Lamp-like pins on the front of a toy rover need a holder that clips onto studs.
- Datum: the seating face, midway between the two studs under it. These are 4.9 mm across, 1.7 mm high and 8.0 mm apart along x.
- At x = +4 mm, 5.8 mm above the seating face, it holds a snap pin that runs along y. The pin has a 4.75 mm body and a 6.1 mm flange, 0.75 mm thick. Its 5.24 mm barbs spring out 6.2 mm beyond the flange.
- At x = -4 mm a plate presses on from above, 3.2 mm over the seating face, onto one more such stud. That plate reaches to x = -0.1 mm.
- Grid cells are 8.0 mm wide, with neighbours alongside.
- A child pushes pins in and pulls them out.
- 40,000 a year.

The piece is half plate, half eye. The plate half is 3.2 mm high with one stud on top. Over the other half rises an eye 7.3 mm across, whose near edge lies at x = 0.35 mm and so clears the plate beside it.

The pin hole is 4.9 mm, with a counterbore 6.2 mm wide and 0.8 mm deep at each end. One takes the flange flush; in the other the barbs open. The land between them is 6.2 mm, which matches the pin. As both ends are alike, the pin goes in from either side.

The eye's wall is 1.2 mm round the hole and thins to 0.55 mm at the counterbores, which only have to cover the flange and barbs.

Below, a room 2.0 mm deep with a 3.12 mm pin in the middle grips the two studs. ABS is injection moulded with the parting at the underside, and two slides meet inside the pin hole.

CAD program (OpenSCAD, mm):

```openscad
// Ring plate. A 1 x 2 plate with a pin hole across its +x half.

$fn = 96;

PITCH = 8;
PLAY = 0.1;  // a piece stands this far inside its grid cell
PLATE = 3.2;
BRICK = 9.6;
STUD_D = 4.9;
STUD_H = 1.7;
GRIP = 0.02;  // interference of a stud between its line contacts, about 4 N a stud; the moulds are lapped to it
SOCKET_D = STUD_D - GRIP;
SOCKET_H = 2;  // room for a stud under a plate
PIN_D = PITCH - SOCKET_D;
HOLE_D = 4.9;
HOLE_Z = 5.8;  // pin hole, and its height in a brick
RECESS_D = 6.2;
RECESS_H = 0.8;
UNIT = PITCH - 2 * PLAY;  // length of a hub, ring or beam hole
LEAD_IN = 0.3;
DRAFT = 0.6;  // on walls over 3 mm, which stand square on the bricks
SLOPE = tan(DRAFT);
EYE_D = 7.3;
EPS = 0.01;

function span(studs) = studs * PITCH - 2 * PLAY;

module stud() {
    r = STUD_D / 2;
    rotate_extrude()
        polygon([[0, -EPS], [r, -EPS], [r, STUD_H - LEAD_IN], [r - LEAD_IN, STUD_H], [0, STUD_H]]);
}

// A pin hole with a counterbore at each end, along z about the origin.
module pin_hole() {
    cylinder(d = HOLE_D, h = UNIT, center = true);
    for (end = [0, 1])
        mirror([0, 0, end])
            translate([0, 0, UNIT / 2 - RECESS_H])
                cylinder(d = RECESS_D, h = RECESS_H + EPS);
}

// The room under the plate: its walls and pin grip the studs below.
module underside() {
    difference() {
        translate([-(PITCH + SOCKET_D) / 2, -SOCKET_D / 2, -EPS])
            cube([PITCH + SOCKET_D, SOCKET_D, SOCKET_H + EPS]);
        translate([0, 0, -2 * EPS])
            cylinder(d = PIN_D, h = SOCKET_H + 3 * EPS);
    }
}

// A block with drafted walls.
module block(length, width, height) {
    lean = 2 * height * SLOPE;
    linear_extrude(height, scale = [1 - lean / length, 1 - lean / width])
        square([length, width], center = true);
}

// The plate and its eye, seen from the side.
module profile() {
    translate([-PITCH, -EPS])
        square([2 * PITCH, PLATE + EPS]);
    translate([PITCH / 2, HOLE_Z])
        circle(d = EYE_D);
    translate([(PITCH - EYE_D) / 2, -EPS])
        square([EYE_D, HOLE_Z + EPS]);
}

difference() {
    intersection() {
        block(span(2), UNIT, BRICK + PLAY);
        rotate([90, 0, 0])
            linear_extrude(2 * PITCH, center = true)
                profile();
    }
    underside();
    translate([PITCH / 2, 0, HOLE_Z])
        rotate([90, 0, 0])
            pin_hole();
}
translate([-PITCH / 2, 0, PLATE])
    stud();
```
